A hand rivet gun needs a grip for its fixed handle, on the fingers' side. It also stows a wrench and carries the latch. Measure x back from the nose's axis and y up from the underside of the frame.
- Handle: a steel channel open upward, 18.1 mm wide and 12 mm high at x = 130, tapering to 16.3 and 10.6 mm at its end, x = 229. Each of its two upper edges has three barbs 0.8 mm high, at x = 145, 155 and 165, with their steep sides toward the nose.
- Wrench: flat, 60 × 15.5 × 1.52 mm, with its ring centred at x = 176. It lies on y = 13.7, must not rattle out, and must slide out under a fingertip.
- Latch: a loop of 1.8 mm wire hinged at x = 227.3, y = 24, with 6.8 mm between its sides there. It must stay where it is put.
- The other grip comes down to y = 31 when the handles shut.
- The hand squeezes with up to 500 N and may be greasy.
- 100,000 a year.

Soft TPE does three jobs here: it cushions the fingers, it holds on to the handle by its own stretch and by the barbs that bite into it, and it grips the wrench and the latch. The pocket is 0.3 mm tight on each wall, and the grip is pushed on warm.

Underneath, shallow scallops about 20 mm apart seat the fingers, and an 8 mm deep guard in front stops a greasy hand from sliding forward.

The wrench's ring lies open in a shallow track where a fingertip reaches it. Its shank runs into a blind pocket in the raised rear. A 2 mm wide rib under the pocket's roof presses 0.3 mm on the shank's end, and the thin roof gives.

The latch hinges in a lug 5 mm thick. Its hole is 1.6 mm, smaller than the wire, so friction holds the loop in any position.

The grip is injection moulded with 1.5° of draft to both sides of its middle plane. Handle pocket and wrench pocket both run lengthwise, so one forked core forms the two.

The part in CadQuery (millimetres):

```python
"""Lower grip."""

from math import copysign, radians, sin, tan
import cadquery as cq

BODY_HALF = 12.25
BODY_BEND = 4.1  # outside radius, 0.8 thicknesses inside
BODY_END, TANG_H = 229, 10.6  # inside the grip
BODY_PLAN = [(-25, BODY_HALF, 0), (62, BODY_HALF, 200), (122, 9.1, 200), (BODY_END + 6, 8.1, 0)]
BODY_SIDE = [(-18.5, -1, 0), (-13.5, 38.5, 9.5), (48, 38.5, 3), (66.5, 18.7, 50), (130, 12, 0), (180, TANG_H, 0), (BODY_END, TANG_H, 3), (BODY_END, -1, 0)]
DRAFT = 1.5
SQUEEZE = 0.3  # how far each wall is stretched over its handle
LOWER_HALF, LOWER_TOP, LOWER_REAR = 10.9, 14.3, 19.5
LOWER_SIDE = [(120, LOWER_TOP, 0), (184, LOWER_TOP, 1), (188, LOWER_REAR, 3), (240, LOWER_REAR, 0), (240, -9, 0), (223, -1.3, 10), (213, -3.8, 20),
              (203.5, -1.7, 14), (193.5, -4.4, 16), (183.5, -1.3, 12), (174, -3.8, 16), (165, -1.8, 12), (120, -1.8, 0)]
LOWER_ENDS = [(123.5, -12), (233.5, -12), (231.7, 24), (136.5, 24)]
GUARD = [(0, 141, 170, 9.6, 3), (-2, 146, 165.5, 9, 3), (-4, 149.5, 162, 8.1, 3), (-6, 151.3, 160.3, 7, 2.8),
         (-8, 152.8, 159, 5.8, 2.4), (-10, 154, 157.8, 4.4, 1.6)]  # y, from x, to x, half width, radius
LUG, LUG_R, LUG_HALF = cq.Vector(227.3, 24), 4.3, 2.5
LUG_HOLE = 1.6  # grips the latch's wire, so that it stays where it is put
WRENCH_T = 1.52
WRENCH_L = 60
WRENCH_W = 15.5
RING = cq.Vector(176, 13.7)
POCKET_PLAY, POCKET_TOP = 0.25, 17.5
RIB_W, RIB_RAMP, RIB_PRESS = 2, (215, 220), 0.3  # under the pocket's thin roof, which springs it onto the shank's end


def outline(corners, plane="XY", origin=(0, 0, 0)):
    """A polygon of (u, v) or (u, v, radius) corners."""
    points = [cq.Vector(*c[:2]) for c in corners]
    sketch = cq.Workplane(plane, origin=origin)
    for i, (corner, p) in enumerate(zip(corners, points)):
        r = corner[2] if len(corner) > 2 else 0
        back = (points[i - 1] - p).normalized()
        ahead = (points[(i + 1) % len(points)] - p).normalized()
        half_angle = back.getAngle(ahead) / 2
        start = p + back * (r / tan(half_angle))
        sketch = sketch.lineTo(start.x, start.y) if i else sketch.moveTo(start.x, start.y)
        if r:
            middle = p + (back + ahead).normalized() * (r / sin(half_angle) - r)
            end = p + ahead * (r / tan(half_angle))
            sketch = sketch.threePointArc((middle.x, middle.y), (end.x, end.y))
    return sketch.close()


def drafted(corners, height):
    """A clockwise outline, raised from the XY plane with draft on all its sides."""
    lean = height * tan(radians(DRAFT))
    points = [cq.Vector(*c[:2]) for c in corners]
    top = []
    for i, (p, (_, _, r)) in enumerate(zip(points, corners)):
        a = (p - points[i - 1]).normalized()
        b = (points[(i + 1) % len(points)] - p).normalized()
        turn = a.cross(b).z  # negative at the convex corners
        q = p - (b - a) * (lean / turn)
        top.append((q.x, q.y, r + copysign(lean, turn) if r else 0))
    wires = [outline(corners).val(), outline(top, origin=(0, 0, height)).val()]
    return cq.Workplane(obj=cq.Solid.makeLoft(wires, True))


def plan(rows, inset=0):
    """A channel seen along y, from its half widths."""
    near = [(x, half - inset, r) for x, half, r in rows]
    return outline(near + [(x, -half, r) for x, half, r in near[::-1]], "XZ", (0, inset, 0))


def section(y, u0, u1, half, r):
    """A rounded section of a grip, with draft to both sides of the parting."""
    lean = half * tan(radians(DRAFT))
    return outline([(u0, 0, 8), (u0 + lean, -half, r), (u1 - lean, -half, r), (u1, 0, 8), (u1 - lean, half, r), (u0 + lean, half, r)],
                   "XZ", (0, y, 0))


def bump(rows):
    form = cq.Solid.makeLoft([section(*row).val() for row in rows])
    return cq.Workplane(obj=form).faces("<Y").edges().fillet(1.4)


def body_form(inset=0):
    """The solid that the frame's outside fills, drawn in by inset at its sides and underneath."""
    return (
        plan(BODY_PLAN, inset)
        .extrude(-50)
        .faces("<Y")
        .edges()
        .filter(lambda e: abs(e.Center().z) > 1)
        .fillet(BODY_BEND - inset)
    )


def lower_grip_form():
    grip = drafted(LOWER_SIDE, LOWER_HALF)
    for side, radius in ((-1, 3.8), (1, 1.8)):
        grip = (
            grip.faces(">Z")
            .edges()
            .filter(lambda e: side * (e.Center().y - 8) > 0 and abs(e.tangentAt(0.5).x) > 0.3)
            .fillet(radius)
        )
    grip = grip.intersect(outline(LOWER_ENDS).extrude(15, taper=DRAFT))
    grip = grip.faces(">X").edges().filter(lambda e: e.Center().z > 0.1).fillet(1.2)
    lug = cq.Workplane().center(LUG.x, LUG.y - 3).slot2D(6 + 2 * LUG_R, 2 * LUG_R, 90).extrude(LUG_HALF)
    hole = cq.Workplane().center(LUG.x, LUG.y).circle(LUG_HOLE / 2).extrude(LOWER_HALF, both=True)
    return grip.union(lug).mirror("XY", union=True).union(bump(GUARD)).cut(hole)


def lower_grip_core():
    """The pocket for the body's handle."""
    side = outline([(100, -1), (BODY_END, -1), *[c[:2] for c in BODY_SIDE[-2:-5:-1]], (100, 15)], origin=(0, -SQUEEZE, 0))
    return body_form(SQUEEZE).intersect(side.extrude(20, both=True))


def wrench_core():
    """A shallow track along the grip's top, which runs on into the raised rear as a blind pocket."""
    end, rib = RING.x - WRENCH_W / 2 + WRENCH_L + POCKET_PLAY, RING.y + WRENCH_T - RIB_PRESS
    track = outline([(100, RING.y), (end, RING.y), (end, POCKET_TOP), (100, POCKET_TOP)])
    ridge = outline([(RIB_RAMP[0], POCKET_TOP), (RIB_RAMP[1], rib), (end, rib), (end, POCKET_TOP)])
    return track.extrude(WRENCH_W / 2 + POCKET_PLAY, both=True).cut(ridge.extrude(RIB_W / 2, both=True))


result = lower_grip_form().cut(lower_grip_core()).cut(wrench_core())
```
